This part closes the blind end of a 32 mm bore air cylinder and is where the piston comes to rest. Measure from the barrel's end face, on the axis.

The barrel is 36 mm outside and must be sealed against 9 bar, which puts 724 N on the cap. Four M5 tie rods on a 31 mm square stand 23 mm out of the barrel's end, and each takes a nut 4.7 mm high. The piston lands on a bought polyurethane ring, 18 inside, 25.2 outside and 3.5 thick, with a 25.8 mm bead round its back edge. The ring must stay put without glue and stand 1.5 mm proud. Behind the piston, a rod end with an M8 nut, 15 mm over its corners, sticks out 9 mm. Air comes in by a G1/8 port.

The tail swings close to a fixture, so stay within 44 mm square. Yearly need: 18,000.

The tie rods leave 18 mm for the cap once each nut has its 5 mm, so the body is 18 thick. It is 40 mm square, sawn from extruded 6061-T6 bar and turned; at this size the bar already gives the outside.

A 31.9 mm spigot reaches 6 mm into the barrel with an O-ring groove. Its mouth has a seat 25 across and 2 deep, so a 3.5 mm ring stands 1.5 proud. At the floor of the seat an undercut of 26 x 1.1 mm takes the bead, and the ring snaps in.

Behind it an 18 mm chamber, 18 deep from the spigot's face, clears the nut and the rod end. The port is drilled 10 mm deep, which leaves 1 mm over the chamber, and a 5 mm way joins the two. The chamber's end wall is 6 mm, plus a 1.5 mm collar. The tie rods pass through 5.5 mm holes.

CAD program (build123d, mm):

```python
"""Rear cap.

The origin lies on the axis, in the middle of the 18 thick body: the barrel's end face is at z = -9, and the spigot points to -z.
The steps for a front cap and for cushions are not used here.
"""

import math
from types import SimpleNamespace as Sizes
from build123d import *

BORE = 32
SPIGOT_D = 31.9
SPIGOT_GROOVE = Sizes(d=29, width=2.65, land=1.3)  # for a 29 x 2 O-ring
ROD_HOLE_D = 13
SEAL_GROOVE = Sizes(d=18, width=5, land=1.5)
ROD_BUSH = Sizes(bore=12, d=14, length=12, depth=8)  # its shoulder lies that deep under the boss
PORT = Sizes(d=9.728, pitch=0.907, drill=8.8, thread=7.5, depth=10, way=5)  # G1/8
AIR_WAY = Sizes(d=3, off=10.8)  # from the port to the barrel, past the rod bush
PIVOT_TAP = Sizes(d=8, pitch=1.25, drill=6.8, thread=10, depth=12)  # M8
CHAMBER_D = 18  # room for the piston nut and the cushion sleeves
SLIM = Sizes(square=40, length=18, corner=2, spigot=6, boss_d=25, boss=4, collar_d=28, collar=1.5, pitch=31, port_y=0, chamber=18,
             tie=5, tie_pitch=0.8, tie_d=4.5, tie_hole=5.5, tie_in=9, tie_thread=10, cushion=False)  # each tie rod is run home in the front cap, to the run-out of its thread
TIE_TAP = Sizes(drill=4.2, thread=12)
SLEEVE_NUT = Sizes(d=9, length=14, seat=9.2, socket=6, socket_depth=4)
MOUTH_BREAK = 0.4
BUMPER = Sizes(d=25, depth=2, proud=1.5, press=0.2)  # in the rear cap of a cylinder without cushions
BUMPER_BEAD = Sizes(d=25.8, width=1, lead=0.3, groove_d=26, groove=1.1)  # snaps into an undercut at the floor of its seat
RELIEF = Sizes(d=26, depth=0.5)  # in a cushion cap, so that the piston never covers the bypass
CUSHION = Sizes(d=16, closing=25, opening=12, lead=2, taper=0.7, groove_d=21, groove=4, land=2)
NEEDLE = Sizes(y=8.5, z=6.5, d=6, pitch=0.5, drill=5.5, top=25.5, thread_end=16.5, tap_end=15.5, drill_end=14.5,
               bore=4.8, body_d=4.7, body_end=10.5, groove_d=3.15, groove=1.3, groove_at=11.7, stem_d=3, stem_end=9.5,
               tip_d=1, tip=6, seat=8, way=2.5, way_end=2, bypass=2, bypass_at=9.2,
               socket=2.5, socket_depth=2.5, pilot_depth=3.3, nut_af=8, nut=2)  # heights from the cylinder's axis
NEEDLE.shuts = NEEDLE.tip + (NEEDLE.stem_end - NEEDLE.tip) * (NEEDLE.way - NEEDLE.tip_d) / (NEEDLE.stem_d - NEEDLE.tip_d) - NEEDLE.seat  # until its cone seats
NEEDLE_LEAD = Sizes(d=5.3, angle=30)  # leads the needle's O-ring into its bore
LOW = (Align.CENTER, Align.CENTER, Align.MIN)
HIGH = (Align.CENTER, Align.CENTER, Align.MAX)


def outline(corners):
    """A closed outline through corners (x, y), or (x, y, radius) where they are rounded."""
    with BuildSketch(mode=Mode.PRIVATE) as sketch:
        turn = sum(a[0] * b[1] - a[1] * b[0] for a, b in zip(corners, [*corners[1:], corners[0]]))
        Polygon(*[c[:2] for c in (corners if turn > 0 else corners[::-1])], align=None)
        for x, y, *radius in corners:
            if radius:
                fillet(sketch.vertices().sort_by_distance((x, y, 0))[0], radius[0])
    return sketch.sketch


def half_section(points):
    """The half section (radius, z) of a round piece."""
    return Plane.XZ * outline(points)


def ring_groove(d, outside, z, width):
    return half_section([(d / 2, z), (outside / 2, z), (outside / 2, z + width), (d / 2, z + width)])


def tie_points(cap):
    return [(x * cap.pitch / 2, y * cap.pitch / 2) for x in (1, -1) for y in (1, -1)]


def port_plane(cap, height=None):
    """The face that carries the port; its x runs along the cylinder's y, its y against the cylinder's z."""
    return Plane(origin=(-(height or cap.square / 2), 0, 0), x_dir=(0, 1, 0), z_dir=(-1, 0, 0))


def side_plane(y):
    return Plane(origin=(0, y, 0), x_dir=(1, 0, 0), z_dir=(0, math.copysign(1, y), 0))


def cap_mouth(cap, front):
    """The first steps of a cap's bore, from the spigot's face: (diameter, depth)."""
    def led_in(d, depth):
        return [(d + 2 * MOUTH_BREAK, depth), (d, depth + MOUTH_BREAK)]

    if cap.cushion:
        return [(RELIEF.d, 0), (RELIEF.d, RELIEF.depth), *led_in(CHAMBER_D, RELIEF.depth)]
    return led_in(ROD_BUSH.d, 0) if front else [*led_in(BUMPER.d, 0), (BUMPER.d, BUMPER.depth)]


cap = SLIM
front = False

half, side = cap.length / 2, 1 if front else -1
mouth, top = -half - cap.spigot, half + cap.boss
with BuildPart() as body:
    with BuildSketch():
        RectangleRounded(cap.square, cap.square, cap.corner)
    extrude(amount=half, both=True)
    revolve(half_section([(0, -half), (0, mouth), (SPIGOT_D / 2 - 0.4, mouth), (SPIGOT_D / 2, mouth + 0.4), (SPIGOT_D / 2, -half)]), Axis.Z)
    revolve(ring_groove(SPIGOT_GROOVE.d, BORE, mouth + SPIGOT_GROOVE.land, SPIGOT_GROOVE.width), Axis.Z, mode=Mode.SUBTRACT)
    if cap.collar:
        with Locations((0, 0, half)):
            Cylinder(cap.collar_d / 2, cap.collar, align=LOW)
    if front:
        revolve(half_section([(0, half), (cap.boss_d / 2, half), (cap.boss_d / 2, top - 0.8), (cap.boss_d / 2 - 0.8, top), (0, top)]), Axis.Z)
        Cylinder(ROD_HOLE_D / 2, 4 * top, mode=Mode.SUBTRACT)
        with Locations((0, 0, mouth)):
            Cylinder(ROD_BUSH.d / 2, top - ROD_BUSH.depth - mouth, align=LOW, mode=Mode.SUBTRACT)
        revolve(ring_groove(0, SEAL_GROOVE.d, top - SEAL_GROOVE.land - SEAL_GROOVE.width, SEAL_GROOVE.width), Axis.Z, mode=Mode.SUBTRACT)
        with Locations(side_plane(cap.square / 2), side_plane(-cap.square / 2)):
            Cylinder(PIVOT_TAP.d / 2, PIVOT_TAP.thread, align=HIGH, mode=Mode.SUBTRACT)
            Cylinder(PIVOT_TAP.drill / 2, PIVOT_TAP.depth, align=HIGH, mode=Mode.SUBTRACT)
    chambered = cap.cushion or not front
    steps = [(d / 2, mouth + depth) for d, depth in cap_mouth(cap, front)]
    revolve(half_section([(0, mouth), *steps, (0, steps[-1][1])]), Axis.Z, mode=Mode.SUBTRACT)
    if not (front or cap.cushion):
        revolve(ring_groove(0, BUMPER_BEAD.groove_d, mouth + BUMPER.depth - BUMPER_BEAD.groove, BUMPER_BEAD.groove), Axis.Z, mode=Mode.SUBTRACT)
    if chambered:
        with Locations((0, 0, mouth)):
            Cylinder(CHAMBER_D / 2, cap.chamber, align=LOW, mode=Mode.SUBTRACT)
    with Locations(port_plane(cap)), Locations((side * cap.port_y, 0)):
        Cylinder(PORT.d / 2, PORT.thread, align=HIGH, mode=Mode.SUBTRACT)
        Cylinder(PORT.drill / 2, PORT.depth, align=HIGH, mode=Mode.SUBTRACT)
        if chambered:
            Cylinder(PORT.way / 2, cap.square / 2, align=HIGH, mode=Mode.SUBTRACT)
    if not chambered:
        with Locations((-AIR_WAY.off, 0, mouth)):
            Cylinder(AIR_WAY.d / 2, -mouth, align=LOW, mode=Mode.SUBTRACT)
    if cap.cushion:
        revolve(ring_groove(0, CUSHION.groove_d, mouth + CUSHION.land, CUSHION.groove), Axis.Z, mode=Mode.SUBTRACT)
        with Locations(port_plane(cap)), Locations((side * NEEDLE.y, NEEDLE.z)):
            for d, end in ((NEEDLE.d, NEEDLE.tap_end), (NEEDLE.drill, NEEDLE.drill_end), (NEEDLE.bore, NEEDLE.seat)):
                Cylinder(d / 2, cap.square / 2 - end, align=HIGH, mode=Mode.SUBTRACT)
            Cylinder(NEEDLE.way / 2, cap.square / 2 - NEEDLE.way_end, align=HIGH, mode=Mode.SUBTRACT)
        with Locations(port_plane(cap, NEEDLE.drill_end)), Locations((side * NEEDLE.y, NEEDLE.z)):
            Cone(0, NEEDLE_LEAD.d / 2, NEEDLE_LEAD.d / 2 / math.tan(math.radians(NEEDLE_LEAD.angle)), align=HIGH, mode=Mode.SUBTRACT)
        with Locations((-NEEDLE.bypass_at, side * NEEDLE.y, mouth)):
            Cylinder(NEEDLE.bypass / 2, -NEEDLE.z - mouth, align=LOW, mode=Mode.SUBTRACT)
    with Locations(*[(x, y, half) for x, y in tie_points(cap)]):
        if cap.cushion:
            Cylinder(SLEEVE_NUT.seat / 2, SLEEVE_NUT.length, align=HIGH, mode=Mode.SUBTRACT)
        if chambered:
            Cylinder(cap.tie_hole / 2, cap.length, align=HIGH, mode=Mode.SUBTRACT)
    if not chambered:
        with Locations(*[(x, y, -half) for x, y in tie_points(cap)]):
            Cylinder(cap.tie / 2, TIE_TAP.thread, align=LOW, mode=Mode.SUBTRACT)
            Cylinder(TIE_TAP.drill / 2, cap.length, align=LOW, mode=Mode.SUBTRACT)

result = body.part
```
